- Job: link the swivelling front wheel of a small mower to its chassis. It turns freely and drops 8 mm when the nose is lifted.
- Datum: ground under the swivel axis; z up, y aft, x across, in mm.
- Swivel: two plain bushes with 8 mm bores, from z 97.5 to 143. Clamp rings above and below take thrust.
- A ring magnet, 8 mm bore, sits at z 159 to 163 for a lift sensor.
- Wheel: 70 across and 44 wide, on 8 mm bearings at x ±4 to 9. Its axle lies at y 11, z 35. The hub is recessed on both sides, for a clamp ring at x -18 to -10 and a push-on cap from x 11.6 that keep the wheel on its axle.
- Fixed plates stand at x ±34 above z 78.
- Loads: 67 N upward at the wheel, or 78 N backward at its axle when both drives push against a kerb.
- Mud and water. One per mower, 20,000 a year.

Every mating bore is 8 mm, so one round rod can be swivel, arm and axle together. It is bent from bright 304 stainless with three right angles of 12 mm radius, and needs no weld or fork.

The kerb load governs. At the lower bush it gives 78 × 63.5 = 5.0 N m, or 98 MPa in an 8 mm rod. A 6 mm rod would see 234 MPa, more than the yield of annealed 304.

From the top, at z 164, the rod runs straight down to z 89, which leaves room for a clamp ring under the lower bush. At z 77 it turns sideways, passing 3 mm over the wheel. It comes down at x -30, 4 mm beside the wheel, and turns in again as the axle.

The lower leg slants back by 11 mm. This trail makes the wheel follow. The ends are chamfered 0.6 so that bushes and bearings slide on.

CAD program (OpenSCAD, mm):

```openscad
// Caster stem.

$fn = 96;

CASTER_R = 35;
TRAIL = 11;
STEM_D = 8;
STEM_BEND = 12;
STEM_ARM_Z = 77;
STEM_OFFSET = 30;
STEM_TOP = 164;
STEM_END = 16;
CHAMFER = 0.6;

eps = 0.01;

// The leg leans forward from the arm down to the wheel's axis.
leg = norm([TRAIL, STEM_ARM_Z - CASTER_R]);
lean = atan2(TRAIL, STEM_ARM_Z - CASTER_R);

// Rod along +z with a chamfered far end.
module end_rod(length) {
    hull() {
        cylinder(d = STEM_D, h = length - CHAMFER);
        cylinder(d = STEM_D - 2 * CHAMFER, h = length);
    }
}

// Quarter bend in the XZ plane, its corner at the origin and its arms
// towards +x and +z, turned by the given angle from x towards z.
module bend(turn = 0) {
    rotate([90, 0, 0])
        rotate(turn)
            translate([STEM_BEND, STEM_BEND, 0])
                rotate(180)
                    rotate_extrude(angle = 90)
                        translate([STEM_BEND, 0])
                            circle(d = STEM_D);
}

// The origin lies on the ground under the swivel.
translate([0, 0, STEM_ARM_Z])
union() {
    // swivel stem
    translate([0, 0, STEM_BEND - eps])
        end_rod(STEM_TOP - STEM_ARM_Z - STEM_BEND + eps);
    bend(90);

    rotate([lean, 0, 0]) {
        // arm
        translate([-STEM_BEND + eps, 0, 0])
            rotate([0, -90, 0])
                cylinder(d = STEM_D, h = STEM_OFFSET - 2 * STEM_BEND + 2 * eps);
        translate([-STEM_OFFSET, 0, 0])
            bend(-90);

        // leg
        translate([-STEM_OFFSET, 0, -leg + STEM_BEND - eps])
            cylinder(d = STEM_D, h = leg - 2 * STEM_BEND + 2 * eps);
        translate([-STEM_OFFSET, 0, -leg])
            bend();

        // axle
        translate([-STEM_OFFSET + STEM_BEND - eps, 0, -leg])
            rotate([0, 90, 0])
                end_rod(STEM_END + STEM_OFFSET - STEM_BEND + eps);
    }
}
```
